Design the front cover of a reception robot's torso. Datum: the neck axis at floor level, x pointing aft, millimetres. It meets the back cover at x −2 and a waist band at z 846. A 238 × 152 touch screen on its own frame sits flush in it, centred at x −148, z 1,048, leaning back 8°. The same frame holds the cover. A 66 mm microphone ring sits on a 35° slope at x −99, z 1,212, with one lead and two M3 screws 59 apart across. A range sensor (x −142, z 893) and a depth camera (x −121, z 870.5), both 18 round, look 42° down. Sound must escape from loudspeakers 40 either side of the sensor. The neck collar is 108 across at z 1,240. Shoulder drums, 44 across, turn about x −7, z 1,140. The arms begin 159 from the middle. It carries only a visitor's hand, indoors. 100 a year.

Everything on the robot's front has to show through one skin, so I make it a single shell of 3 mm ABS. At 100 a year, sheet formed over a male tool suits its size, and a router cuts the openings. The sides lean in 2° from the parting with the back, so the shell draws off forwards.

The front is a flat 264 mm wide, with 10 mm edge radii. That keeps the 240 × 154 mm screen opening wholly on the flat, with 1 mm of gap round the screen. Two battens of 150 × 16 × 12 mm, bonded inside the flat 87 mm above and below the screen's middle, take the screws from the screen's frame. The model still lacks these battens. The flanks stay within 155 mm of the middle, clear of the arms.

A second flat carries the microphone ring, with a 10 mm hole for its lead. Cut through the brief's point, this flat would be only about 56 mm long down the slope, and the 66 mm ring would overhang it by about 5 mm at top and bottom, with gaps of about 1 mm under its edge. So the slope lies 2 mm deeper, square to itself. There the flat is about 70 mm long and reaches past the ring by about 1 mm below and 2.5 mm above. The ring has to follow, from x −99, z 1,212 to x −97.9, z 1,210.4. I ask its designer to place it and the microphones there, and the lead engineer to accept those 2 mm against the brief. Ten slots of 36 × 5 mm let the sound out beside the range sensor. The shoulder and neck openings are completed by the back cover. The shoulder holes are 48 mm, which leaves 2 mm round each turning drum, and the neck opening leaves 1 mm round its collar.

The part in build123d (millimetres):

```python
"""Chest."""

import functools
import math
from build123d import *

SHOULDER_X, SHOULDER_Z = -7, 1140
WALL = 3
DRAFT = math.tan(math.radians(2))  # shells lean in from their parting
SEAM = 1.2
BOND = 0.1
WAIST_Z1 = 846
TORSO_SEAM_X = -2
TORSO = [  # z, front, back, half width, fullness of the front
    (828, -86, 94, 116, 2.2), (WAIST_Z1, -102, 97, 119, 2.2), (875, -125, 100, 127, 3), (904, -151, 104, 138, 4.2), (925, -166, 107, 145, 5.2),
    (950, -177, 111, 150, 6), (996, -178, 119, 153, 6), (1057, -170, 127, 155, 6), (1115, -161, 132, 155, 5.6), (1150, -151, 133, 155, 5),
    (1178, -135, 133, 150, 4), (1196, -122, 131, 140, 3.4), (1214, -103, 124, 120, 2.8), (1228, -77, 114, 92, 2.4), (1235, -56, 104, 72, 2.2),
    (1241, -39, 91, 52, 2), (1245, -26, 70, 33, 2), (1247, -12, 30, 13, 2)]
BACK_FULLNESS = 2.5
CHEST_X, CHEST_Z, CHEST_LEAN = -148, 1048, 8  # middle of the flat front, and its lean
CHEST_WIDTH, CHEST_SPLAY, CHEST_EDGE_R, CHEST_BLEND, RING_BLEND = 264, 9, 10, 8, 6
RING_X = -99
RING_Z = 1212
RING_SLOPE = 35
RING_SUNK = 2  # the slope lies so far below that point, so that its flat is longer than the ring
COLLAR_D0 = 108
COLLAR_Z0 = 1240
CLEAR = {3: 3.4, 3.5: 3.8, 4: 4.5, 4.2: 4.5, 5: 5.5, 6: 6.6, 10: 10.5}
SONAR_D = 18
SHIN_SONARS = [(-166, 14, 160, 176, 16), (119.5, 14, 330, 6, 13)]  # the right one of each pair: x, y, z, bearing, rise
DRUM_D = 44
SCREEN = (238, 152)
SPEAKER_Y = 40
CHIN = (-142, 0, 893, 180, -42)
DEPTH_EYE = (-121, 0, 870.5, 180, -42)
SOUND_SLOT = (36, 5)
SOUND_SLOT_PITCH = 9
RING_PCD = 59
SIDES = (-1, 1)  # left, right


def sin(degrees):
    return math.sin(math.radians(degrees))


def cos(degrees):
    return math.cos(math.radians(degrees))


def polar(radius, degrees):
    return radius * cos(degrees), radius * sin(degrees)


def oval(degrees, fullness=2):
    """The point in that direction on a unit oval; fullness 2 is a circle, 6 nearly a square."""
    return polar((abs(cos(degrees)) ** fullness + abs(sin(degrees)) ** fullness) ** (-1 / fullness), degrees)


def circle_of(pcd, count, start=0):
    return [polar(pcd / 2, start + 360 * k / count) for k in range(count)]


def facing(x, y, z, bearing, rise):
    """A plane at that point which looks that way, its x level."""
    return Plane((x, y, z), x_dir=(-sin(bearing), cos(bearing), 0), z_dir=(*polar(cos(rise), bearing), sin(rise)))


def block(x=(-999, 999), y=(-999, 999), z=(-999, 1999), mode=Mode.ADD):
    with Locations((sum(x) / 2, sum(y) / 2, sum(z) / 2)):
        Box(*(abs(high - low) for low, high in (x, y, z)), mode=mode)


def discs(d, points=((0, 0),)):
    with BuildSketch() as sketch:
        with Locations(*points):
            Circle(d / 2)
    return sketch.sketch


def window(size, r, at=(0, 0)):
    with BuildSketch() as sketch:
        with Locations(at):
            RectangleRounded(*size, r)
    return sketch.sketch


def route_out(openings):
    """Cuts (plane, sketch, reach) to both sides of its plane."""
    for plane, sketch, reach in openings:
        extrude(plane * sketch, amount=reach, both=True, mode=Mode.SUBTRACT)


def even(rows, count):
    """Rows at even steps, on curves that pass through the given rows and never overshoot them."""
    steps = [math.hypot(b[0] - a[0], max(abs(v - u) for u, v in zip(a[1:], b[1:]))) for a, b in zip(rows, rows[1:])]
    rates = [[(v - u) / h for u, v in zip(a, b)] for a, b, h in zip(rows, rows[1:], steps)]
    slopes = [rates[0], *([2 * p * q / (p + q) if p * q > 0 else 0 for p, q in zip(a, b)] for a, b in zip(rates, rates[1:])), rates[-1]]
    out = []
    for i in range(count):
        s, k = i * sum(steps) / (count - 1), 0
        while k < len(steps) - 1 and s > steps[k]:
            s, k = s - steps[k], k + 1
        t, h = s / steps[k], steps[k]
        out.append([(1 + 2 * t) * (1 - t) ** 2 * a + t * (1 - t) ** 2 * h * p + t * t * (3 - 2 * t) * b + t * t * (t - 1) * h * q
                    for a, b, p, q in zip(rows[k], rows[k + 1], slopes[k], slopes[k + 1])])
    return out


def loop(points):
    return Wire([Edge.make_spline(points, periodic=True, parameters=[float(k) for k in range(len(points) + 1)])])


def skin(rings, inset=0.0):
    """The loft through rings of points, or the body that lies `inset` inside it everywhere."""
    last, count = len(rings) - 1, len(rings[0])
    normal = lambda i, j: (rings[i][(j + 1) % count] - rings[i][j - 1]).cross(rings[min(i + 1, last)][j] - rings[max(i - 1, 0)][j]).normalized()
    middle = rings[last // 2]
    outward = math.copysign(1, normal(last // 2, 0).dot(middle[0] - middle[count // 2]))
    wires = []
    for i, ring in enumerate(rings):
        points = [p - normal(i, j) * outward * inset for j, p in enumerate(ring)]
        if i in (0, last):  # the ends stay flat
            way = (ring[count // 3] - ring[0]).cross(ring[2 * count // 3] - ring[0]).normalized()
            level = sum(p.dot(way) for p in points) / count
            points = [p + way * (level - p.dot(way)) for p in points]
        wires.append(loop(points))
    return Solid.make_loft(wires)


@functools.cache
def torso_body(side, inset=0.0):
    """side -1: the body that the chest shell is cut from; 1: the back shell's."""
    rings = []
    for z, front, back, half, fullness in even(TORSO, 36):
        depth = back - TORSO_SEAM_X if side > 0 else TORSO_SEAM_X - front
        points = [oval(180 + 7.5 * k, BACK_FULLNESS if side > 0 else fullness) for k in range(48)]
        rings.append([Vector(TORSO_SEAM_X + side * depth * u, (half - DRAFT * min(depth, half) * u) * v, z) for u, v in points])
    return skin(rings, inset)


CHEST = Plane((CHEST_X, 0, CHEST_Z), x_dir=(0, -1, 0), z_dir=(-cos(CHEST_LEAN), 0, sin(CHEST_LEAN)))
RING = Plane((RING_X, 0, RING_Z), x_dir=(0, -1, 0), z_dir=(-sin(RING_SLOPE), 0, cos(RING_SLOPE))).offset(-RING_SUNK)


@functools.cache
def chest_body(inset=0.0):
    """The torso's front, flatted for the screen, its two cheeks and the microphone ring."""
    half, reach = CHEST_WIDTH / 2 - inset * (1 - sin(CHEST_SPLAY)) / cos(CHEST_SPLAY), 400
    wide = half + reach * sin(CHEST_SPLAY) / cos(CHEST_SPLAY)
    with BuildPart() as chest:
        with BuildSketch(Plane(CHEST.offset(-inset).origin, x_dir=CHEST.x_dir, z_dir=CHEST.y_dir)) as wedge:
            Polygon((-half, 0), (half, 0), (wide, reach), (-wide, reach), align=None)
            fillet(wedge.vertices().group_by(Axis.Y)[0], CHEST_EDGE_R - inset)
        extrude(amount=reach, both=True)
        add(torso_body(-1, inset), mode=Mode.INTERSECT)
        fillet(chest.faces().filter_by(CHEST)[0].edges().sort_by(Axis.Z)[0], CHEST_BLEND - inset)
        split(bisect_by=RING.offset(-inset), keep=Keep.BOTTOM)
        fillet(chest.faces().filter_by(RING)[0].edges(), RING_BLEND - inset)
    return chest.part


SONARS = [facing(x, side * y, z, side * bearing, rise) for side in SIDES for x, y, z, bearing, rise in SHIN_SONARS] + [facing(*CHIN)]


def torso_openings():
    """For the neck collar and the shoulder spindles; chest and back each have their share."""
    neck = Plane((0, 0, COLLAR_Z0)), discs(COLLAR_D0 + 2), 16
    return [neck, *[(facing(SHOULDER_X, side * TORSO[8][3], SHOULDER_Z, side * 90, 0), discs(DRUM_D + 4), 14) for side in SIDES]]


def chest_openings():
    """Screen, microphones, loudspeakers, a sonar and the depth camera.."""
    slots = [window(SOUND_SLOT, SOUND_SLOT[1] / 2 - 0.01, (side * SPEAKER_Y, k * SOUND_SLOT_PITCH)) for side in SIDES for k in range(-2, 3)]
    return [(CHEST, window([size + 2 for size in SCREEN], 6), 5), (RING, discs(10), 5), (RING, discs(CLEAR[3], circle_of(RING_PCD, 2)), 5),
            *[(eye, discs(SONAR_D + 2 * BOND), 8) for eye in (SONARS[-1], facing(*DEPTH_EYE))], *[(SONARS[-1], slot, 12) for slot in slots], *torso_openings()]


with BuildPart() as chest:
    add(chest_body())
    block(x=(-999, TORSO_SEAM_X - SEAM / 4), z=(WAIST_Z1, 1999), mode=Mode.INTERSECT)
    add(chest_body(WALL), mode=Mode.SUBTRACT)
    route_out(chest_openings())

result = chest.part
```
